- Hinges the inner end of an umbrella's ribs and struts in their hubs. One part should serve both.
- Datum: the hinge pin's centre, with the tube pointing outward.
- Pin: stainless steel, 5 mm across, 16 mm long, trapped in the hub.
- Hub slots: 8.4 mm wide for ribs, 9.2 mm for struts. They end 11.5 mm behind the pin; the hub's rim is 16 mm in front of it.
- Tube: 30 x 20 mm aluminium box with a 1.5 mm wall, upright in its 30 mm depth. It starts 25 mm from the datum.
- Struts stand 1.5° sideways to their slots, and must not bind.
- Load: about 210 N along the tube, while it swings through some 70°.
- Runs dry, outdoors.
- 16 in each umbrella, 19,200 a year.

At 19,200 a year this is a moulding, in PA6-GF30, which runs on a steel pin without grease.

The hinge end is a blade 8 mm wide, to enter both slots, with a 7 mm radius that clears the slot's end. Behind it the outline flares to the tube's full 30 mm depth at a 3 mm shoulder, which stops the tube.

A straight bore would bind on a strut that stands 1.5° askew. So the bore is 5.2 mm in the middle and opens out at 2.5° toward both faces. The pin then bears only on the bore's middle. Once that has given or worn by 0.05 mm, the band is 2 x 0.05 mm / tan 2.5° = 2.3 mm wide, and the pressure is 210 N / (5 x 2.3 mm), about 18 MPa. Damp PA6-GF30 stands some 100 MPa, so this will do for a hinge that swings slowly and seldom.

The plug is 26.6 x 16.6 mm and 35 mm long, 0.4 mm under the tube's inside. A boss 17 mm from the shoulder takes a 4 mm rivet.

Both sides are cored down to a 3 mm middle web with walls round it, which avoids sinks. The part is symmetrical about this web, the mould parts there, and either side can face up.

The part in FreeCAD (millimetres):

```python
"""Hub terminal."""

from math import hypot, radians, tan
import FreeCAD as App
import Part
from FreeCAD import Vector

WALL, DRAFT = 3, 1  # of the mouldings
DEPTH = 30
WIDTH = 20
TUBE_T = 1.5
PIN_D = 5
BLADE = 8
WAIST = 2.5
NECK = 25
PLUG = 35
RIVET_IN = 17
RIVET_HOLE = 4.2  # clears the 4 mm rivet


def tand(a):
    return tan(radians(a))


def drafted(x0, y0, x1, y1, height, z=0):
    """A drafted block, y0 to either side at x0 and y1 at x1."""
    inset = abs(height) * tand(DRAFT)
    slope = (y1 - y0) / (x1 - x0)
    side = inset * hypot(1, slope)

    def corners(x0, y0, x1, y1, z):
        return [
            Vector(x0, -y0, z),
            Vector(x1, -y1, z),
            Vector(x1, y1, z),
            Vector(x0, y0, z),
        ]

    base = corners(x0, y0, x1, y1, z)
    end = corners(
        x0 + inset,
        y0 + slope * inset - side,
        x1 - inset,
        y1 - slope * inset - side,
        z + height,
    )
    outlines = [base[::-1], end]
    for i in range(4):
        j = (i + 1) % 4
        outlines.append([base[i], base[j], end[j], end[i]])
    faces = [Part.Face(Part.makePolygon(pts + pts[:1])) for pts in outlines]
    return Part.makeSolid(Part.makeShell(faces))


def nose(r, neck, height, z=0, inset=0):
    """A terminal's nose, from its round end to its shoulder."""
    flare = neck - WALL - inset
    tip = r - inset
    slope = (DEPTH / 2 - r) / flare
    round_end = Part.makeCone(
        tip,
        tip - abs(height) * tand(DRAFT),
        abs(height),
        Vector(0, 0, z),
        Vector(0, 0, 1 if height > 0 else -1),
    )
    # the flanks start inside the round end
    flanks = drafted(
        -tip / 2, tip - slope * tip / 2, flare, DEPTH / 2 - inset, height, z
    )
    return round_end.fuse(flanks)


r = 7
neck = NECK
width = BLADE
bore = PIN_D + 0.2

high, wide = DEPTH - 2 * TUBE_T - 0.4, WIDTH - 2 * TUBE_T - 0.4

shoulder = drafted(neck - WALL - 0.5, DEPTH / 2, neck, DEPTH / 2, WIDTH / 2)
plug = drafted(neck - 1, high / 2, neck + PLUG, high / 2, wide / 2)
pockets = [
    nose(r, neck + 2, (WALL - WIDTH) / 2, WIDTH / 2, WALL),
    drafted(
        neck + 0.3,
        high / 2 - WALL,
        neck + 0.3 + PLUG + 5,
        high / 2 - WALL,
        (WALL - WIDTH) / 2,
        WIDTH / 2,
    ),
]
rivet_boss = Part.makeCone(5, 4.8, wide / 2, Vector(neck + RIVET_IN, 0, 0))
rivet_hole = Part.makeCylinder(
    RIVET_HOLE / 2, WIDTH / 2, Vector(neck + RIVET_IN, 0, 0)
)
pin_boss = Part.makeCone(6.4, 6.2, width / 2)
pin_hole = Part.makeCone(bore / 2, bore / 2 + width / 2 * tand(WAIST), width / 2)

half = nose(r, neck, width / 2).fuse(shoulder).fuse(plug)
for pocket in pockets:
    half = half.cut(pocket)
half = half.fuse(rivet_boss).cut(rivet_hole)
half = half.fuse(pin_boss).cut(pin_hole).removeSplitter()

result = half.fuse(half.mirror(Vector(0, 0, 0), Vector(0, 0, 1)))
Part.show(result)
```
